Sprung pin that locks a drone's swinging arm, open or folded. Heights are from the arm's axis, up.

- It slides in the arm: 7 mm bore from -10 to +2, 6 mm on to +8, 4 mm on to +10.
- Its spring, 4.5 mm inside and 10 mm long when locked, presses down from +8 with 2.5 N.
- Below is a track with its top at -10.5, 3.5 mm thick, with a 5 mm hole for each locked position. Each hole lies 0.2 mm off the pin's axis, toward the arm's stop.
- A finger knob sits on top: foot at +11, with a 4 mm socket 3 mm deep, held by an M2 screw from above. The pin must be held from turning while that is tightened.
- Lift: 4 mm, to clear the track.
- Sideways load at the hole's mouth: 450 N. It must not work the pin out, nor may the arm rattle.
- 1,200 a year, used outdoors.

No rattle means the nose must wedge, and no creep means the wedge must be slim. The nose tapers 6° a side and is 4.6 mm across at the hole's mouth; the 0.2 mm offset brings it against one side of the hole. Sideways load can't push it out while friction is above tan 6° = 0.105, and the spring helps.

The nose reaches 3 mm into the hole. At full lift its tip clears the track by 1 mm. Shear at the mouth is 450 N / 16.6 mm² = 27 MPa, so wear decides the material: 420 stainless, turned, hardened and ground.

The body is 6.97 mm, guided over 6 mm, with a 6.6 mm relief at its top that passes the run-out of the reamed bore. Its upper shoulder carries the spring at -2 and meets the bore's step after 4 mm.

A 3.97 mm stem rises to +14 with an M2 thread for the knob. A 2 mm hexagon socket in the tip takes the holding key. It ends 1 mm short of the loaded section.

CAD program (build123d, mm):

```python
"""Lock pin."""

import math
from build123d import *

DOWN = (Align.CENTER, Align.CENTER, Align.MAX)
LEAD_IN = 0.3
JAW_GAP = 21
LOCK_D = 6.97
LOCK_L = 7
RELIEF_D = 6.6
RELIEF_L = 1
NOSE_D = 4.6
NOSE_L = 4.5
NOSE_TAPER = 6
NOSE_DEEP = 3
NOSE_KEY = 2
NOSE_Z = -JAW_GAP / 2 - NOSE_DEEP
SPRING_Z = NOSE_Z + NOSE_L + LOCK_L
STEM_D = 3.97
STEM_TOP = 14
STEM_TAPPED = 7


def turned(profile):
    """A solid of revolution about z from (radius, z) points."""
    with BuildPart(mode=Mode.PRIVATE) as part:
        with BuildSketch(Plane.XZ):
            Polygon(*profile, align=None)
        revolve(axis=Axis.Z)
    return part.part


def pin_profile():
    """From the tip up: the nose, too slim a taper to be pushed out; the body; a relief that passes the reamer's run-out; the stem."""
    slope, shoulder, stem = math.tan(math.radians(NOSE_TAPER)), NOSE_Z + NOSE_L, STEM_D / 2
    nose = lambda z: (NOSE_D / 2 + (z + JAW_GAP / 2) * slope, z)
    return [(nose(NOSE_Z)[0] - LEAD_IN, NOSE_Z), nose(NOSE_Z + LEAD_IN), nose(shoulder), (LOCK_D / 2, shoulder), (LOCK_D / 2, SPRING_Z - RELIEF_L), (RELIEF_D / 2, SPRING_Z - RELIEF_L + LEAD_IN),
            (RELIEF_D / 2, SPRING_Z), (stem, SPRING_Z), (stem, STEM_TOP - LEAD_IN), (stem - LEAD_IN, STEM_TOP)]


def hexagon(flats, z0, z1):
    with BuildPart(mode=Mode.PRIVATE) as part:
        with BuildSketch(Plane.XY.offset(z0)):
            RegularPolygon(flats / 2, 6, major_radius=False)
        extrude(amount=z1 - z0)
    return part.part


with BuildPart() as pin:
    add(turned([(0, NOSE_Z), *pin_profile(), (0, STEM_TOP)]))
    with Locations((0, 0, STEM_TOP)):
        Cylinder(1, STEM_TAPPED, align=DOWN, mode=Mode.SUBTRACT)
    add(hexagon(NOSE_KEY, NOSE_Z, NOSE_Z + NOSE_KEY), mode=Mode.SUBTRACT)  # a key holds it while the knob's screw is tightened

result = pin.part
```
